A wire stripper's length stop slides on a 3.6 mm round stem, which needs a guide on the right handle that also holds each setting. With x from the tool's centre line, y from the main pivot and z from the handle's front face, the stem's axis runs along x at y = 35.4, z = 5.3. Its underside has V-notches 0.35 mm deep with 50° flanks, 1/16 inch apart; one stands at x = 1.3 in each setting. The handle is 3 mm thick, with an M2.5 thread at (14, 31.8) and a 2 mm hole at (15.4, 38.2). A steel block fills the space above y = 40.9 out to x = 10.1; as the tool is squeezed it tilts, and comes down to y = 40.37 at x = 0.5. A 7.4 mm spring runs along x at y = 24.5, z = 3.95. The stem's end has barbs that spring out to 4.5 mm and must be held back at x = 0.5. The stop's paddle starts at x = 10.4 and slides outward over the guide's plate: its underside is at z = 2.55 where y is over 37.4, and at z = 3.3 or more where y is under 35.9. The tool may be dropped 1 m; 200,000 guides a year.

The guide must slide well and also spring, so it is one acetal moulding with its own click leaf, and no separate spring is needed.

The sleeve runs from x = 0.5 to 10.4. Its bore is 3.8 mm at the barbs' end, which holds them back by 0.35 mm a side, and widens toward the other end for the slides that form it.

The leaf is 8.8 mm long, 1.7 mm wide and about 1.2 mm thick, freed by 1 mm slots. Its ridge stands 0.2 mm too high for a notch; it lifts the stem by its 0.1 mm of play, which leaves 0.1 mm of preload. Between notches it is pushed down 0.45 mm, or 0.55 mm if the stem is held central. That strains it by 3 × 1.2 × 0.55 / (2 × 8²) = 1.5%, which acetal stands repeatedly.

One M2.5 screw holds the 2.5 mm plate, and a 1.9 mm peg in the handle's second hole stops it from turning. The screw's head is sunk to leave 1.2 mm of plate, so a 4 mm screw ends inside the handle.

The part in CadQuery (millimetres):

```python
"""Stop bracket."""

from math import radians, sin, tan
import cadquery as cq

RIVET_PLAY = 0.1
DRAFT, FINE_DRAFT = 1, 0.8
LEVER_T = 3
BRACKET = [(0.5, 28.2, 0.6), (18, 28.2, 1), (18, 41, 1), (11, 41, 0.3), (10.6, 40.1, 0.3), (0.5, 40.1, 0.6)]
BRACKET_T = 2.5
BRACKET_SEAT = 1.2
BRACKET_SCREW = (14, 31.8)
BRACKET_HOLE_D, BRACKET_SEAT_D, DIMPLE_D, DIMPLE_DEPTH = 2.8, 5.4, 3.2, 0.3
BRACKET_PEG, BRACKET_PEG_D, BRACKET_PEG_H = (15.4, 38.2), 2, 2  # under the dimple
SLEEVE_X, SLEEVE_Y, SLEEVE_H, SLEEVE_D = (0.5, 10.4), (32, 40.1), 8.6, 3.8
LEAF_L, LEAF_W, LEAF_Z, LEAF_SLOT = 8.8, 1.7, 2.2, 1  # a leaf under the stem holds the setting
CLICK_X, CLICK_DEPTH, CLICK_FLANK, CLICK_PRELOAD = 1.3, 0.35, 50, 0.2  # its ridge presses into a notch in each setting
STEM_Y = 35.4
STEM_Z = 8.3  # from the handle's back; the part's z = 0 is the handle's front face
STEM_D = 3.6


def outline(corners, plane="XY", origin=(0, 0, 0)):
    """A closed profile through corners (x, y, fillet radius)."""
    sketch = cq.Workplane(plane, origin=origin)
    for i, (x, y, r) in enumerate(corners):
        corner = cq.Vector(x, y)
        back = (cq.Vector(*corners[i - 1][:2]) - corner).normalized()
        ahead = (cq.Vector(*corners[(i + 1) % len(corners)][:2]) - corner).normalized()
        half = back.getAngle(ahead) / 2
        start = corner + back * (r / tan(half))
        sketch = sketch.lineTo(start.x, start.y) if i else sketch.moveTo(start.x, start.y)
        if r:
            middle = corner + (back + ahead).normalized() * (r / sin(half) - r)
            end = corner + ahead * (r / tan(half))
            sketch = sketch.threePointArc((middle.x, middle.y), (end.x, end.y))
    return sketch.close()


def ridge(x, crest):
    """The section of the leaf's ridge, and of each notch that it clicks into."""
    height = CLICK_DEPTH + CLICK_PRELOAD + 0.15
    half = height / tan(radians(CLICK_FLANK))
    return (
        cq.Workplane("XZ", origin=(0, STEM_Y, 0))
        .polyline([(x - half, crest - height), (x + half, crest - height), (x, crest)])
        .close()
    )


def sleeve_bore():
    """The stem's bore, with a lead-in at its mouth and the ridge on the leaf's tip."""
    (x0, x1), r, axis = SLEEVE_X, SLEEVE_D / 2, STEM_Z - LEVER_T
    mouth = r + (x1 - x0) * tan(radians(FINE_DRAFT))
    bore = (
        cq.Workplane("XY", origin=(0, STEM_Y, axis))
        .polyline([(x0, 0), (x1, 0), (x1, mouth + 0.2), (x1 - 0.1, mouth + 0.2), (x1 - 0.6, mouth), (CLICK_X, r), (x0, r)])
        .close()
        .revolve(360, (0, 0, 0), (1, 0, 0))
    )
    return bore.cut(ridge(CLICK_X, axis - STEM_D / 2 + CLICK_DEPTH + CLICK_PRELOAD).extrude(r, both=True))


def leaf_room():
    """A pocket and two slots free the leaf from below."""
    x0, x1, half = SLEEVE_X[0] - 0.5, SLEEVE_X[0] + LEAF_L, LEAF_W / 2 + LEAF_SLOT
    room = outline(
        [(x0, STEM_Y - half, 0), (x1, STEM_Y - half, 0.4), (x1, STEM_Y + half, 0.4), (x0, STEM_Y + half, 0)]
    ).extrude(STEM_Z - LEVER_T, taper=DRAFT)
    leaf = cq.Workplane("XY", origin=(x0, STEM_Y, LEAF_Z)).box(x1, LEAF_W, STEM_Z, centered=(False, True, False))
    return room.cut(leaf)


(x0, x1), (y0, y1) = SLEEVE_X, SLEEVE_Y
lean = SLEEVE_H * tan(radians(DRAFT))
sleeve = outline(
    [(y0, 0, 0), (y1, 0, 0), (y1 - lean, SLEEVE_H, 0.8), (y0 + lean, SLEEVE_H, 2.8)], "YZ", (x0, 0, 0)
).extrude(x1 - x0)
dimple = cq.Solid.makeCone(
    DIMPLE_D / 2 - DIMPLE_DEPTH * tan(radians(10 * DRAFT)),
    DIMPLE_D / 2,
    DIMPLE_DEPTH,
    pnt=cq.Vector(*BRACKET_PEG, BRACKET_T - DIMPLE_DEPTH),
)
peg = (
    cq.Workplane("XY", origin=(*BRACKET_PEG, -BRACKET_PEG_H))
    .circle((BRACKET_PEG_D - RIVET_PLAY) / 2)
    .extrude(BRACKET_PEG_H)
)

result = (
    outline(BRACKET)
    .extrude(BRACKET_T, taper=DRAFT)
    .union(sleeve)
    .cut(sleeve_bore())
    .cut(leaf_room())
    .copyWorkplane(cq.Workplane("XY", origin=(0, 0, BRACKET_T)))
    .pushPoints([BRACKET_SCREW])
    .cboreHole(BRACKET_HOLE_D, BRACKET_SEAT_D, BRACKET_T - BRACKET_SEAT)
    .cut(cq.Workplane(obj=dimple))
    .union(peg)
)
```
